The tilting head of a glass carrier is worked by a rocker and a link. Three of their joints turn on 25 mm pins, and each needs a hub that holds two bushes.

- The hub sits between two fork plates with 120 mm between them. The whole joint needs 0.5 mm of end play on each side.
- Bushes, one from each end: 31.08 mm outside, 20 mm long, with a flange 41 mm across and 3 mm thick that lies on the hub's end.
- Two plates carry the hub. They are 10 or 12 mm thick, start 38 or 40 mm from its middle, and are cut to suit it.
- One of the three hubs, the rocker's pivot, also passes through the boom's 80 mm square tube, which ends open 95 mm ahead of the hub's axis.
- Load: up to 27 kN across the pin, swinging slowly.
- The bushes need grease, from outside, on site.
- 180 a year.

The length follows from the fork: 120 mm, less two flanges of 3 mm and two gaps of 0.5 mm, is 113 mm. The outside follows from the flange. At 45 mm with 1 mm chamfers, the end face is 43 mm across and backs the whole 41 mm flange. That leaves a 7 mm wall round the 31 mm bore, which grips the bushes with 0.08 mm of interference.

The carrying plates stand almost over the bushes, so the load passes straight through the wall and hardly bends the hub.

I turn it from thick S355 tube, which welds well to the plates. Welding pulls the bore out of round, so the seat is reamed to size afterwards.

Between the bushes 73 mm of bore stays empty and serves as the grease store. One M6 hole in the middle of the length takes a nipple and feeds both bushes. At the rocker's pivot that nipple lies inside the boom tube, so this hub must be welded in with its hole facing the tube's open end, where the hose of a grease gun reaches it.

The part in build123d (millimetres):

```python
"""Link boss."""

from build123d import *

CUT = Mode.SUBTRACT
END_PLAY = 0.5
MAIN_PIN = 40
LINK_PIN = 25
FORK_IN = 60
FLANGE_T = 3
BUSH_WALL = 3
BOSS_HALF = FORK_IN - END_PLAY - FLANGE_T
BOSS_D = {MAIN_PIN: 70, LINK_PIN: 45}


def outline(*points, on=Plane.XY):
    """A closed sketch through corners (x, y) or (x, y, radius)."""
    with BuildSketch(on) as sketch:
        flat = [p[:2] for p in points]
        turn = sum(a[0] * b[1] - a[1] * b[0] for a, b in zip(flat, flat[1:] + flat[:1]))
        Polygon(*(flat if turn > 0 else flat[::-1]), align=None)
        for x, y, radius in (p for p in points if len(p) == 3):
            fillet(sketch.vertices().sort_by_distance((x, y, 0))[0], radius)
    return sketch.sketch


def circles(d, points, on=Plane.XY):
    with BuildSketch(on) as sketch:
        with Locations(*points):
            Circle(d / 2)
    return sketch.sketch


def holes(d, points=((0, 0),), on=Plane.XY, depth=None):
    """Holes square to a plane: right through, or so deep below it."""
    extrude(circles(d, points, on), -(depth or 3000), both=depth is None, mode=CUT)


def turned(*profile, mode=Mode.ADD):
    """Revolves a profile of (radius, z) about Z."""
    revolve(outline(*profile, on=Plane.XZ), Axis.Z, mode=mode)


def ring(bore, outside, z0, z1, edge=0):
    """A sleeve, with all four edges chamfered if edge is given."""
    a, b, e = bore / 2, outside / 2, edge
    if edge:
        turned((a, z0 + e), (a + e, z0), (b - e, z0), (b, z0 + e), (b, z1 - e), (b - e, z1), (a + e, z1), (a, z1 - e))
    else:
        turned((a, z0), (b, z0), (b, z1), (a, z1))


d = LINK_PIN

with BuildPart() as part:
    ring(d + 2 * BUSH_WALL, BOSS_D[d], -BOSS_HALF, BOSS_HALF, 1)
    holes(6, on=Plane.YZ.offset(BOSS_D[d] / 2), depth=BOSS_D[d] / 2)  # for the grease nipple

result = part.part
```
